Design the deck on which a delivery robot's tray tower stands; 2,000 a year. Datum: the robot's centre, x sideways, y to the rear. The body's outline is an oval, 506 × 554 mm, with radii of 560 (flanks), 200 (corners) and 440 (ends). Side covers bear on the deck's edge 6.7 mm inside it.

- Posts above, M6: (±53 and ±81, ±236).
- Columns and beams below, M6: x ±67, y −114, −20, 70, 130, 205. A drip pan lies on top, so nothing may stand up there.
- Load cell, M6: (±7.5, 106). Adjustable M6 stops: (0, 0) and (±150, ±100).
- Cover screws from above, M4: (±205, ±58), (±186, ±128).
- Door stops, M5 from below: (±217, ±11).
- Light ring below: twelve 2.9 mm screws, 22 mm inside the outline, where its normal is 10, 45 and 72 degrees from the x axis.
- Drip sumps, 71 × 109 mm, pass through at x ±142.
- Leads: 30 mm grommets at (0, ±240).

It carries the tower and 40 kg of food.

Nearly everything here is a hole in a flat plate, so it is laser cut from 5052 aluminium and needs no bend. Its edge runs 7 mm inside the body's outline, which leaves the side covers 0.3 mm before a knock reaches the deck.

I choose 6 mm for two reasons. The M6 stops and M4 cover screws can be tapped straight into it, with one diameter of thread or more. It also takes the countersinks of the ten M6 screws on the x ±67 lines, which are about 3.4 mm deep, so the drip pan lies flat over them.

Post, cell, door-stop and light-ring screws get clearance holes. The two sump openings are 73 × 111 mm, 1 mm clear all round. Powder coating protects the plate from spills; threads and seats are masked.

The model, in build123d:

```python
"""Upper deck."""

import math
from build123d import *

BODY_OVAL = (253, 277, 560, 200, 440)
SILL_BOTTOM = 322
CATCH_SCREW = (217, 11)
UPPER_T = 6
UPPER_TOP = SILL_BOTTOM + UPPER_T
UPPER_EDGE = -7
BEAM_COLUMNS_Y, BEAM_TIES_Y = (-114, 70, 205), (-20, 130)
RING_BOSS_ANGLES, RING_BOSS_OFFSET = (-72, -45, -10, 10, 45, 72), -22
SILL_LUGS = [(205, 58), (205, -58), (186, 128), (186, -128)]
GROMMET_D = 30
UPPER_WAYS = [(0, -240), (0, 240)]
DRIP_T = 2.5
SUMP_X = 142
SUMP = (66, 104, 12)
POST_X = 67
POST_Y = 226
POST_DEPTH = 20
POST_PORT = 14
CELL_PITCH = 15
BLOCK_SPAN = 106
EDGE_STOP = (150, 100)
CLEAR = {3: 3.4, 4: 4.5, 5: 5.5, 6: 6.6}        # clearance holes
SUNK_HEAD = {4: 8.96, 6: 13.44}                 # ISO 10642


def sin(a):
    return math.sin(math.radians(a))


def cos(a):
    return math.cos(math.radians(a))


def tan(a):
    return math.tan(math.radians(a))


def both(points):
    """The points and their mirror images across x = 0."""
    return [(s * p[0], *p[1:]) for p in points for s in (1, -1)]


def four(x, y):
    return both([(x, y), (x, -y)])


def oval(front, rear=None):
    """The tangent arcs (x, y, radius, from, to) of a three-radius oval; the angles are those of the outward normal."""
    def half(a, b, flank, corner, end):
        d, p, q = math.hypot(flank - a, end - b), flank - corner, end - corner
        t = math.degrees(math.atan2(b - end, flank - a) + math.acos((p * p + d * d - q * q) / (2 * p * d)))
        x, y = a - flank + p * cos(t), p * sin(t)
        u = math.degrees(math.atan2(y - b + end, x))
        return [(x, y, corner, t, u), (0, b - end, end, u, 180 - u), (-x, y, corner, 180 - u, 180 - t)]
    a, flank = front[0], front[2]
    back, fore = half(*(rear or front)), [(-x, -y, r, s + 180, e + 180) for x, y, r, s, e in half(*front)]
    return [(a - flank, 0, flank, fore[2][4] - 360, back[0][3]), *back, (flank - a, 0, flank, back[2][4], fore[0][3]), *fore]


BODY = oval(BODY_OVAL)


def on_oval(angle, offset=0, arcs=BODY):
    x, y, r = next(a[:3] for a in arcs if (angle - a[3]) % 360 <= a[4] - a[3] + 1e-9)
    return x + (r + offset) * cos(angle), y + (r + offset) * sin(angle)


def oval_face(arcs, offset=0):
    return Face(Wire([Edge.make_three_point_arc(*[(x + (r + offset) * cos(t), y + (r + offset) * sin(t)) for t in (s, (s + e) / 2, e)]) for x, y, r, s, e in arcs]))


def rounded(points, closed=True):
    """A line through (x, y, radius) corners."""
    spots, runs, edges = [Vector(p[0], p[1]) for p in points], [], []
    for k, p in enumerate(spots):
        if r := points[k][2] if len(points[k]) > 2 else 0:
            a, b = (spots[k - 1] - p).normalized(), (spots[(k + 1) % len(spots)] - p).normalized()
            half = a.get_angle(b) / 2
            runs.append([p + a * (r / tan(half)), p + (a + b).normalized() * (r / sin(half) - r), p + b * (r / tan(half))])
        else:
            runs.append([p])
    for k, run in enumerate(runs):
        following = runs[(k + 1) % len(runs)][0]
        if len(run) == 3:
            edges.append(Edge.make_three_point_arc(*run))
        if (closed or k < len(runs) - 1) and (run[-1] - following).length > 1e-6:
            edges.append(Edge.make_line(run[-1], following))
    return Wire(edges)


def inset(points, by, closed=False):
    """The same line, moved to its left."""
    out, last = [], len(points) - 1
    for k, p in enumerate(points):
        here = Vector(p[0], p[1])
        a, b = (here - Vector(*points[k - 1][:2])).normalized(), (Vector(*points[(k + 1) % len(points)][:2]) - here).normalized()
        a, b = (b, b) if k == 0 and not closed else (a, a) if k == last and not closed else (a, b)
        moved = here + Vector(-(a + b).Y, (a + b).X) * (by / (1 + a.dot(b)))
        r = p[2] if len(p) > 2 else 0
        out.append((moved.X, moved.Y, max(r - math.copysign(1, a.cross(b).Z) * by, 0) if r else 0))
    return out


def oblong(w, h, r, x=0, y=0):
    """A rectangle with round corners, anticlockwise."""
    return [(x + sx * w / 2, y + sy * h / 2, r) for sx, sy in ((1, -1), (1, 1), (-1, 1), (-1, -1))]


def ring_screws():
    return both([on_oval(a, RING_BOSS_OFFSET) for a in RING_BOSS_ANGLES])


CATCH_HOLES = [(CATCH_SCREW[0], s * CATCH_SCREW[1]) for s in (1, -1)]


def sump_outline(out, x=0):
    return inset(oblong(*SUMP, x), -out, True)


UPPER_COLUMNS, BEAM_TIES = (both([(POST_X, y) for y in row]) for row in (BEAM_COLUMNS_Y, BEAM_TIES_Y))
PORTS = [(x + s * POST_PORT, y) for x, y in four(POST_X, POST_Y + POST_DEPTH / 2) for s in (1, -1)]


def deck(edge, z, thickness, notches, *patterns):
    with BuildPart() as plate:
        with BuildSketch(Plane.XY.offset(z)):
            add(oval_face(BODY, edge))
            add([Face(rounded(n)) for n in notches], mode=Mode.SUBTRACT)
            for d, places in patterns:
                with Locations(*places):
                    Circle(d / 2, mode=Mode.SUBTRACT)
        extrude(amount=thickness)
    return plate.part


def cell_screws(y):
    return both([(CELL_PITCH / 2, y)])


with BuildPart() as plate:
    add(deck(UPPER_EDGE, SILL_BOTTOM, UPPER_T, [sump_outline(DRIP_T + 1, s * SUMP_X) for s in (1, -1)], (CLEAR[6], PORTS + cell_screws(BLOCK_SPAN)), (4, both(SILL_LUGS)), (CLEAR[5], both(CATCH_HOLES)),
             (CLEAR[3], ring_screws()), (6, [(0, 0), *four(*EDGE_STOP)]), (GROMMET_D, UPPER_WAYS)))
    with Locations(*[(x, y, UPPER_TOP) for x, y in UPPER_COLUMNS + BEAM_TIES]):
        CounterSinkHole(CLEAR[6] / 2, SUNK_HEAD[6] / 2, counter_sink_angle=90)

result = plate.part
```
